Equipment without rack ears, up to 200 N, rests on a shelf in the lowest unit of a rack case, and 1,500 shelves are needed a year. Taking the middle hole row of that 44.45 mm unit as height zero, four brackets offer their inner faces 443 mm apart, with M5 threads at height zero, 130 and 290 mm each way from the middle of the rack's depth. The rack faces are 762 mm apart, the brackets may stand a few millimetres out of place along the depth, and air should pass through the front and back.

A flat sheet 443 mm wide would sag, so the shelf is a shallow tray turned upside down. I punch it from 1.2 mm DC01 steel, bend 37 mm flanges down on all four sides and powder coat it. Its top is 17.6 mm above the hole row and its flanges end 19.4 below, inside the one unit.

It is 670 mm long, well inside the 762. The flanges stop 3.5 mm short of the corners so that they bend freely.

Lengthwise the shelf and its brackets, which are screwed to the rack faces, together span the 762 mm between them. Even if the load bears only at mid-length, each side flange takes 100 × 762 / 4 = 19,000 N·mm. On 1.2 × 37² / 6 = 274 mm³ that is 70 MPa. Fourteen slots in each end flange let air through.

The side flanges have slots 20 x 5.5 mm, which allow an M5 screw 7.5 mm each way along the depth.

CAD program (FreeCAD, mm):

```python
"""Shelf. Z = 0 is its top, 17.6 mm above the middle hole row; SHELF_TOP and RACK_Z count from the middle of the rack's height."""

import FreeCAD as App
import Part
from FreeCAD import Vector

UNIT = 44.45
UNITS = 8
UNIT_HOLES = (6.35, 22.225, 38.1)
SHELF_L, SHELF_W, SHELF_H, SHELF_T, SHELF_TOP, SHELF_RELIEF = 670, 443, 37, 1.2, -138, 3.5
VENT_SLOT, VENT_SLOT_X, VENT_SLOT_Z = (34, 5.5), (-187, -129, -71, 0, 71, 129, 187), (16, 27)
SHELF_SCREW_Y = (290, 130)
SHELF_SLOT = (20, 5.5)
RACK_H = UNITS * UNIT
RACK_Z = [RACK_H / 2 - u * UNIT - h for u in range(UNITS) for h in UNIT_HOLES]
SHELF_Z = RACK_Z[-2]


def bent(span, height, thickness, radius, width):
    """A strip bent down at both ends of its span in X, top at Z = 0; radius is the inside one."""

    def block(length, top, r):
        box = Part.makeBox(length, width, height + top, Vector(-length / 2, -width / 2, -height))
        edges = [e for e in box.Edges
                 if e.BoundBox.ZMin > -height / 2 and e.BoundBox.YLength > width / 2]
        return box.makeFillet(r, edges)

    inside = block(span - 2 * thickness, -thickness, radius)
    return block(span, 0, radius + thickness).cut(inside)


def slot(size, start, along, through):
    """A round-ended slot of size (overall length, width), centred on start, extruded by through."""
    length, width = size
    up = Vector(0, 0, width / 2)
    end = along * ((length - width) / 2)
    tip = along * (length / 2)
    wire = Part.Wire([
        Part.Arc(start + end - up, start + tip, start + end + up).toShape(),
        Part.LineSegment(start + end + up, start - end + up).toShape(),
        Part.Arc(start - end + up, start - tip, start - end - up).toShape(),
        Part.LineSegment(start - end - up, start + end - up).toShape(),
    ])
    return Part.Face(wire).extrude(through)


t = SHELF_T
pans = [bent(span, SHELF_H, t, t, width - 2 * SHELF_RELIEF)
        for span, width in ((SHELF_W, SHELF_L), (SHELF_L, SHELF_W))]

vents = [
    slot(VENT_SLOT, Vector(x, -SHELF_L, -z), Vector(1, 0, 0), Vector(0, 2 * SHELF_L, 0))
    for x in VENT_SLOT_X for z in VENT_SLOT_Z
]
screw_slots = [
    slot(SHELF_SLOT, Vector(-SHELF_W, s * y, SHELF_Z - SHELF_TOP), Vector(0, 1, 0), Vector(2 * SHELF_W, 0, 0))
    for y in SHELF_SCREW_Y for s in (-1, 1)
]

shelf = (
    pans[0]
    .fuse(pans[1].rotated(Vector(0, 0, 0), Vector(0, 0, 1), 90))
    .removeSplitter()
    .cut(vents + screw_slots)
)

result = shelf
Part.show(result)
```
